On a folding drone arm, a U-shaped safety bail swings about two pivots, one on each side of a sleeve. This part is the pivot.

Measured outward from the flat on the sleeve:
- The flat is 8 mm wide, with an M3 thread in its middle.
- The bail's leg is 2.5 mm thick with a 5.2 mm hole. Its inner face runs 0.1 mm off the flat.
- A wave washer lies on the leg: bore 5.3 mm, outside 10 mm, 0.5 mm thick when pressed flat.

What it must do:
- Let the bail turn by hand, while the washer's friction holds it wherever it is left.
- Give the same friction on every arm, without adjustment.
- Carry about 150 N sideways.
- Stay tight under vibration, in the wet.

Quantity: 600 a year.

If the screw itself squeezed the washer, friction would depend on how far someone turned it, and the screw would work loose as the bail moved. So the bush is clamped hard on the flat, and its length sets the squeeze.

The barrel is 3.3 mm long: 0.1 mm gap, 2.5 mm leg and 0.7 mm for the washer, which is 0.2 mm short of flat. A 3.1 mm barrel would press the washer flat and leave it no travel to take up tolerances: a leg only 0.1 mm thicker could jam the bail, and friction would differ from arm to arm. With 3.3 mm, such a leg still leaves the washer 0.1 mm of travel. The barrel is 5 mm across, which leaves 0.2 mm in the leg's hole and stands wholly on the flat. 150 N on 5 × 2.5 mm is 12 MPa, so no separate bearing is needed.

A flange 10 mm across and 0.7 mm thick covers the washer. The 3.1 mm bore passes an M3 screw.

I turn it from 303 bar in one chucking and part it off. That steel cuts cleanly and stands the weather, and a black finish follows tumbling.

CAD program (CadQuery, mm):

```python
"""Bail bush. Screwed tight on the sleeve's land. The bail turns on it, and a wave washer under its flange holds the bail where it is put"""

import cadquery as cq

PEG_HOLE = 3.1
BAIL_BUSH, BAIL_FLANGE = (5, 3.3), (10, 0.7)  # diameter and height; the bush's length sets the squeeze of the wave washer, 0.2 short of flat

BAIL_BUSH_H = BAIL_BUSH[1] + BAIL_FLANGE[1]

bush = (
    cq.Workplane("XY")
    .circle(BAIL_BUSH[0] / 2)
    .circle(PEG_HOLE / 2)
    .extrude(BAIL_BUSH_H)
    .union(
        cq.Workplane("XY", origin=(0, 0, BAIL_BUSH[1]))
        .circle(BAIL_FLANGE[0] / 2)
        .circle(PEG_HOLE / 2)
        .extrude(BAIL_FLANGE[1])
    )
)

result = bush
```
